The rear of a 24 mm motor is the outermost end of a wafer arm's drive. It needs a guard, because fitters set the arm down on it.

- The motor's end is plastic and flat, with a rear boss 9.4 mm across and 1 mm high in the middle.
- It has two M2 threads, 3 mm deep, 17 mm apart.
- Two solder tags with 3.2 mm sleeves sit 12 mm from the middle, 38 degrees to either side of one thread. Their sleeves end level with the flat and bend forward along the motor. Keep 1.5 mm free above them and 2 mm round them.
- The guard may stand up to 30 mm out, and no wider than the motor.
- Load: 40 N, the arm's weight. No screw head may touch the bench.
- 100 a year.

The load must go into the flat of the motor's end and not into its boss or tags. A thick ring does that. It is turned from 6061-T6 bar, 23.5 mm across, so it stays just inside the motor's 24 mm.

The 9.5 mm bore goes right through. It passes over the boss and needs no second depth to hold.

At 11 mm long, the ring has room to bury its screws. The heads sit in 4.3 mm counterbores, 5.5 mm deep, well below the outer face. The remaining 5.5 mm lets an M2 x 8 screw take 2.5 mm of the 3 mm thread without reaching its end.

Two shallow reliefs, 8 mm across and 1.8 mm deep, are milled over the tags. They leave 2.4 mm round each sleeve.

The model, in CadQuery:

```python
"""Motor cap."""

from math import cos, radians, sin
import cadquery as cq

CLEAR = {2: 2.4, 2.5: 2.9, 3: 3.4, 4: 4.5, 5: 5.5}
LEAD_IN = 0.3
MOTOR_D = 24
CAP_D = 23.5
CAP_L = 11
CAP_BORE = 9.5
CAP_PCD = 17
CAP_NOTCH_D, CAP_NOTCH_DEPTH, CAP_SINK = 8, 1.8, (4.3, 5.5)
TERMINAL_ANGLE = 38


def polar(r, angle, x=0, y=0):
    return x + r * cos(radians(angle)), y + r * sin(radians(angle))


CAP_POINTS = [(CAP_PCD / 2, 0), (-CAP_PCD / 2, 0)]
CAP_NOTCH_POINTS = [polar(MOTOR_D / 2, i * TERMINAL_ANGLE) for i in (-1, 1)]

notches = (
    cq.Workplane("XY")
    .pushPoints(CAP_NOTCH_POINTS)
    .circle(CAP_NOTCH_D / 2)
    .extrude(CAP_NOTCH_DEPTH)
)

result = (
    cq.Workplane("XY")
    .circle(CAP_D / 2)
    .circle(CAP_BORE / 2)
    .extrude(CAP_L)
    .faces("|Z")
    .edges()
    .chamfer(LEAD_IN)
    .cut(notches)
    .faces(">Z")
    .workplane(origin=(0, 0, CAP_L))
    .pushPoints(CAP_POINTS)
    .cboreHole(CLEAR[2], *CAP_SINK)
)
```
